- Job: floor and sides of a ventilated 500 W braking resistor. It carries everything and stays on the panel when the cover comes off.
- Datum: panel surface z = 0, centreline x = 0, vent end y = 0.
- Panel: 3/8 inch bolts at y 14 and 334.
- Conduit: 22.2 mm knockouts, both sides, y 328, z 25.4 and 101.6.
- Cover: 101.6 wide, underside at z 125.8. M5 screws at x ±43, y 61.3 and 289.9, and one through its end flap at z 16, y 352.2. Its other flap ends at z 44.5.
- Inner unit: 98.6 wide, lowered 22 mm toward the wiring end, then slid back. Its cross wall then starts at y 284.5, with 4.8 mm rivets at y 296.5, z 8 and 115.5.
- M5 studs: x ±25.5, y 39.5; earth at x -23, y 339.
- Earth path: the rivets and studs bond the inner unit to this part, and the cover screws bond the cover.
- Terminal screws at z 52 are reached from the wiring end.
- Cool air enters low; no opening admits a 12 mm finger.
- 2,000 a year.

The conduit must stay put when the cover lifts, so the sides belong to this part. It is a channel of 1.2 mm DC01, turret-punched, folded and powder coated; 2,000 a year doesn't call for press tools. Inside, 16 mm lands at the four side rivets and the three studs are masked from the powder, and so are the clinch nuts' seats and threads, because these joints carry the earth.

At 125.8 mm the channel is deeper than its 101.6 mm width. Each bottom edge is therefore bent in two strokes, with a 4 mm heel between, so the punch clears the far wall.

Top flanges 15 mm wide take the cover screws in clinch nuts. They stop at y 298, because the lowered cross wall stands at 306.5 before it slides back.

The end walls are 50.8 and 46 mm high. Either one would overlap a flap that ends at 44.5, so the box is shut with the cover on either way round, and the lower one leaves the terminal screws at 52 within reach. Corner reliefs separate the folds.

Sixteen slots a side, 44.5 × 6.35 mm, give 90 cm² of inlet in all and keep fingers out.

The part in CadQuery (millimetres):

```python
"""Base."""

from math import cos, radians, sin
import cadquery as cq

INCH = 25.4
LENGTH, WIDTH, HEIGHT = 14 * INCH, 4 * INCH, 5 * INCH
SHEET, BEND_R = 1.2, 1
OUTER_R = BEND_R + SHEET
BASE_L, BASE_H = LENGTH - 2 * OUTER_R, HEIGHT - SHEET
LIP_W, LIP_L = 15, 298  # top flanges for the cover screws; they stop at the wiring room, where the partition drops in
LIP_RELIEF_W, LIP_RELIEF_H = 1.2, 2.8  # a slit where each top flange ends
END_WALLS = [(0, 1, 2 * INCH), (BASE_L + BEND_R, -1, 46)]  # y of the outer face, way inward, height
HEEL, HEEL_ANGLE = 4, 25  # each long bottom edge is rounded in two strokes, so the punch clears the far wall
HEEL_W, HEEL_H = HEEL * cos(radians(HEEL_ANGLE)), HEEL * sin(radians(HEEL_ANGLE))
SEAM, RELIEF_W, RELIEF_L, RELIEF_H = 0.3, 4.8, 2.8, 3.7
SLOT_L, SLOT_W, SLOT_PITCH, SLOTS = 1.75 * INCH, INCH / 4, INCH / 2, 4
GROUP_PITCH, GROUPS = 2.25 * INCH, 4
VENT_Y = 150
SIDE_VENT_Z = 1.5 * INCH
KNOCKOUT_D, KNOCKOUT_STEP = 22.2, 0.5
KNOCKOUTS = [(328, INCH), (328, 4 * INCH)]  # y, z
MOUNT_D, MOUNT_Y, MOUNT_PITCH = 11.1, 14, 320  # for 3/8 in bolts, with a free way down for a socket 24 across
MOUNTS = [(0, MOUNT_Y), (0, MOUNT_Y + MOUNT_PITCH)]
COVER_SCREWS = [(sx * 43, BASE_L / 2 + sy * 4.5 * INCH) for sy in (-1, 1) for sx in (-1, 1)]
FLAP_SCREW_Z = 16  # a fifth screw holds the long flap's foot to the end wall
SIDE_RIVET_D = 4.8
COATED_PLAY = 0.3
RIVET_Y = 296.5
SIDE_RIVETS = [(RIVET_Y, 8), (RIVET_Y, 115.5)]
CORE_L = 220
BOSS_H = 6
DISC_T = 5
FLANGE_L = 24
HOT_Y = RIVET_Y - FLANGE_L / 2  # the partition's face toward the element
ELEMENT_Y = HOT_Y - BOSS_H - DISC_T - CORE_L / 2
SUPPORT_Y = 2 * ELEMENT_Y - HOT_Y  # the support's face toward the element
STUD_D = 5
STUD_X = (-25.5, 25.5)
STUD_BACK = 3
STUDS = [(x, SUPPORT_Y - STUD_BACK) for x in STUD_X]
EARTH_AT = (-23, 339)  # M5 flush stud in the floor; a first nut makes it fast, the green one clamps the lug
CLINCH_HOLE = 6.4


def folded(workplane, *corners, thickness=SHEET, radius=BEND_R):
    """Section of a bent sheet whose outside runs anticlockwise through the corners."""
    points = [cq.Vector(*corner) for corner in corners]
    ways = [(b - a).normalized() for a, b in zip(points, points[1:])]
    lefts = [cq.Vector(-way.y, way.x) for way in ways]
    outer_r = radius + thickness
    bends = []
    for corner, before, after in zip(points[1:-1], lefts, lefts[1:]):
        middle = (before + after).normalized()
        centre = corner + middle * (outer_r / middle.dot(before))
        bends.append((centre, (before, middle, after)))

    section = workplane.moveTo(points[0].x, points[0].y)
    for centre, normals in bends:
        start, middle, end = [centre - n * outer_r for n in normals]
        section = section.lineTo(start.x, start.y).threePointArc((middle.x, middle.y), (end.x, end.y))
    last = points[-1] + lefts[-1] * thickness
    section = section.lineTo(points[-1].x, points[-1].y).lineTo(last.x, last.y)
    for centre, normals in reversed(bends):
        start, middle, end = [centre - n * radius for n in reversed(normals)]
        section = section.lineTo(start.x, start.y).threePointArc((middle.x, middle.y), (end.x, end.y))
    first = points[0] + lefts[0] * thickness
    return section.lineTo(first.x, first.y).close()


FLAP_SEAT = cq.Plane(origin=(0, END_WALLS[1][0], FLAP_SCREW_Z), xDir=(1, 0, 0), normal=(0, 1, 0))

side = WIDTH / 2
channel = [(0, 0), (side - HEEL_W, 0), (side, HEEL_H), (side, BASE_H)]
base = folded(cq.Workplane("XZ"), *channel, (side - LIP_W, BASE_H)).extrude(-LIP_L)
base = base.union(folded(cq.Workplane("XZ", origin=(0, LIP_L, 0)), *channel).extrude(-(BASE_L - LIP_L)))
base = base.cut(
    cq.Workplane("XY", origin=(0, LIP_L, BASE_H - LIP_RELIEF_H))
    .box(side, LIP_RELIEF_W, LIP_RELIEF_H, centered=False)
)

# low end walls, with an open seam and a square relief at the corner
for y, inward, height in END_WALLS:
    corners = [(y, height), (y, 0), (y + inward * RELIEF_L, 0)][::inward]
    base = (
        base.cut(
            cq.Workplane("XY", origin=(0, y, 0))
            .box(side, 2 * OUTER_R, OUTER_R, centered=(False, True, False))
        )
        .union(folded(cq.Workplane("YZ"), *corners).extrude(side - SHEET - SEAM))
        .cut(
            cq.Workplane("XY", origin=(side - RELIEF_W, y, 0))
            .box(RELIEF_W, 2 * RELIEF_L, RELIEF_H, centered=(False, True, False))
        )
    )

# air inlets and rivet holes
base = base.cut(
    cq.Workplane("YZ", origin=(side, VENT_Y, SIDE_VENT_Z))
    .rarray(GROUP_PITCH, SLOT_PITCH, GROUPS, SLOTS)
    .rect(SLOT_L, SLOT_W)
    .extrude(-SHEET)
)
base = base.cut(
    cq.Workplane("YZ", origin=(side, 0, 0))
    .pushPoints(SIDE_RIVETS)
    .circle((SIDE_RIVET_D + COATED_PLAY) / 2)
    .extrude(-SHEET)
)

# knockouts, sheared outward but for two ties; drawn as a plain step
knockouts = (
    cq.Workplane("YZ", origin=(side, 0, 0))
    .pushPoints(KNOCKOUTS)
    .circle(KNOCKOUT_D / 2)
    .extrude(KNOCKOUT_STEP)
)
base = base.union(knockouts).cut(knockouts.translate((-SHEET, 0, 0)))

base = base.mirror("YZ", union=True)

base = base.cut(
    cq.Workplane("XY", origin=(0, 0, BASE_H))
    .pushPoints(COVER_SCREWS)
    .circle(CLINCH_HOLE / 2)
    .extrude(-SHEET)
)
base = base.cut(cq.Workplane(FLAP_SEAT).circle(CLINCH_HOLE / 2).extrude(-SHEET))
base = base.cut(cq.Workplane("XY").pushPoints(MOUNTS).circle(MOUNT_D / 2).extrude(SHEET))
base = base.cut(cq.Workplane("XY").pushPoints([*STUDS, EARTH_AT]).circle(STUD_D / 2).extrude(SHEET))

result = base
```
